- The driver lifts this handle and pulls it out to open a fifth wheel hitch's jaw.
- Datum: kingpin axis and pitch axis; x toward the driver, y toward the cab, z up.
- Inner end: hinges on a 7.9 mm shoulder screw along y, at x 22, y 107.5, z 11. The screw travels 122 mm outward with it.
- It passes a wall at x 197 to 203 through an oblong window, 28 mm wide and 38 mm high, centred at y 107.5, z 11.5. It must be able to lift about 7 mm there.
- A lug fixed beneath it hooks behind that wall. The return spring hooks into the inner end and should keep the lug down.
- The rocker's ends reach x 244 and y 51.
- The hand takes it near x 450, z 70. Nothing may pass x 650 when it is pulled out.
- Pull: up to 250 N.
- Outdoors; 1,500 a year.

A tube gives a comfortable thickness in the hand with little weight. I use 25 × 2.5 mm S235, which bends easily. It passes the 28 mm window with 1.5 mm on each side and can lift 7 mm in it.

The tube runs straight through the wall, clears the rocker, then slants back and up to x 450. There it turns toward the cab to form the grip. Seen from above, the grip's middle comes within about 12 mm of the inner straight's line, so a pull hardly twists the handle sideways. It stands 58 mm higher than that line, so a pull also draws the grip down. At the last bend, 250 N × 105 mm / 906 mm³ gives 29 MPa.

All three bends have a 38 mm centre-line radius, with at least 40 mm of straight between them, so one bending tool does the job.

The hinge hole is 8.2 mm. A 4 mm hole in the tube's underside takes the spring, which therefore pulls below the hinge and presses the outer part down. The tube is powder coated after the lug is welded on.

The model, in FreeCAD:

```python
"""Release handle. Origin: where the kingpin axis meets the pitch axis; y toward the cab, z up.
x runs away from the driver here, so the brief's x values are negative."""

import math

import FreeCAD as App
import Part
from FreeCAD import Vector

HANDLE_D, HANDLE_WALL, HANDLE_R, HANDLE_Y, HANDLE_Z, HANDLE_PIN_X = 25, 2.5, 38, 107.5, 11, -22
HANDLE_PATH = [(HANDLE_PIN_X + 16, HANDLE_Y, HANDLE_Z), (-222, HANDLE_Y, HANDLE_Z), (-274, 86, 13), (-450, 14, 69), (-450, 169, 69)]
HOOK_HOLE, HOOK_HOLE_AT, HANDLE_HOLE = 4, 6, 8.2

points = [Vector(*p) for p in HANDLE_PATH]
edges = []
start = points[0]
for before, corner, after in zip(points, points[1:], points[2:]):
    u = (before - corner).normalize()
    v = (after - corner).normalize()
    half = u.getAngle(v) / 2
    setback = HANDLE_R / math.tan(half)
    bend_start = corner + u * setback
    bend_mid = corner + (u + v).normalize() * (HANDLE_R / math.sin(half) - HANDLE_R)
    bend_end = corner + v * setback
    edges.append(Part.LineSegment(start, bend_start).toShape())
    edges.append(Part.Arc(bend_start, bend_mid, bend_end).toShape())
    start = bend_end
edges.append(Part.LineSegment(start, points[-1]).toShape())
path = Part.Wire(edges)


def sweep_circle(radius):
    profile = Part.Wire([Part.Circle(points[0], Vector(-1, 0, 0), radius).toShape()])
    return path.makePipeShell([profile], True, False, 1)


handle = sweep_circle(HANDLE_D / 2).cut(sweep_circle(HANDLE_D / 2 - HANDLE_WALL))  # the inner end is left round

pin_hole = Part.makeCylinder(
    HANDLE_HOLE / 2,
    2 * HANDLE_D,
    Vector(HANDLE_PIN_X, HANDLE_Y - HANDLE_D, HANDLE_Z),
    Vector(0, 1, 0),
)
hook_hole = Part.makeCylinder(
    HOOK_HOLE / 2,
    HANDLE_D,
    Vector(HANDLE_PATH[0][0] - HOOK_HOLE_AT, HANDLE_Y, HANDLE_Z),
    Vector(0, 0, -1),
)  # the spring pulls below the pin, which keeps the lug down

result = handle.cut(pin_hole).cut(hook_hole)
Part.show(result)
```
